The top plate of a moving lift mast needs stiffening, and the mast needs two points to sling it by. The plate is 20 mm thick, 828 wide and 173 deep, with front corners of 28 mm radius and an 11 mm hole in the middle of its width. A cylinder pushes up there, and two chains pull down with 11.8 kN each, 130 mm to either side. When the mast is down, the fixed mast's channels end 85 mm below the plate's underside, with their outer sides 400 mm from the middle. Mast, carriage and forks hang from the sling with about 360 kg. We build 60 a year.

By itself the plate would see 11.8 kN x 130 mm on a section of 162 x 20 mm, or 142 MPa at its hole. An upright strip under its edge helps far more than thicker plate: 8 x 80 mm on edge is about three times as stiff as the whole plate lying flat.

One strip of S355 is folded round the front and both sides, flush with the plate, with its 28 mm corners. It is welded on. The 80 mm height leaves 5 mm above the fixed channels when the mast is down.

A 40 mm hole in each side, 95 mm behind the front, takes the sling. Above it 20 mm of steel remains, and 1.8 kN shears that at about 6 MPa.

The two holes alone don't hold the mast upright. With carriage and forks its centre of gravity lies about 300 mm behind the plate's front, so 200 mm behind the holes, and 1.3 m below them: it would swing as it leaves the ground, and hang about 9 degrees out of plumb. The plate is only 173 mm deep, so the holes can't move that far back. First strap the carriage down to the mast: it runs freely on its rollers, and a line to the forks can draw it up. Then sling the mast from a beam 200 mm wider than the plate, which keeps the sling off the plate's edges, and add a third line with a lever hoist to the middle of the fork blades, drawn tight before the lift.

CAD program (FreeCAD, mm):

```python
"""Head band: the strip under the mast's top plate.

z = 0 is the strip's lower edge, 80 mm below the plate's underside. y = 0 lies 10 mm behind the plate's front, and +y points to the rear.
"""

import FreeCAD as App
import Part
from FreeCAD import Vector

RIGHT = Vector(1, 0, 0)
OUTER_Y = 85
MAST_TOP = 2020
HEAD_HALF, HEAD_FRONT, HEAD_REAR, HEAD_T, HEAD_R, BAND_T, BAND_LOW = 414, -10, 163, 20, 28, 8, 1920
HEAD_LOW = MAST_TOP - HEAD_T
SLING_HOLE = 40


def block(inset, radius):
    """A block with rounded front corners, inset at the front and sides."""
    front = HEAD_FRONT + inset
    half = HEAD_HALF - inset
    box = Part.makeBox(2 * half, HEAD_REAR - front, HEAD_LOW - BAND_LOW, Vector(-half, front, 0))
    corners = [e for e in box.Edges if abs(e.CenterOfMass.x) > half - 0.01 and e.CenterOfMass.y < front + 0.01]
    return box.makeFillet(radius, corners)


band = block(0, HEAD_R).cut(block(BAND_T, HEAD_R - BAND_T))
sling_holes = Part.makeCylinder(SLING_HOLE / 2, 2 * HEAD_HALF, Vector(-HEAD_HALF, OUTER_Y, (HEAD_LOW - BAND_LOW) / 2), RIGHT)
band = band.cut(sling_holes)

result = band
Part.show(result)
```
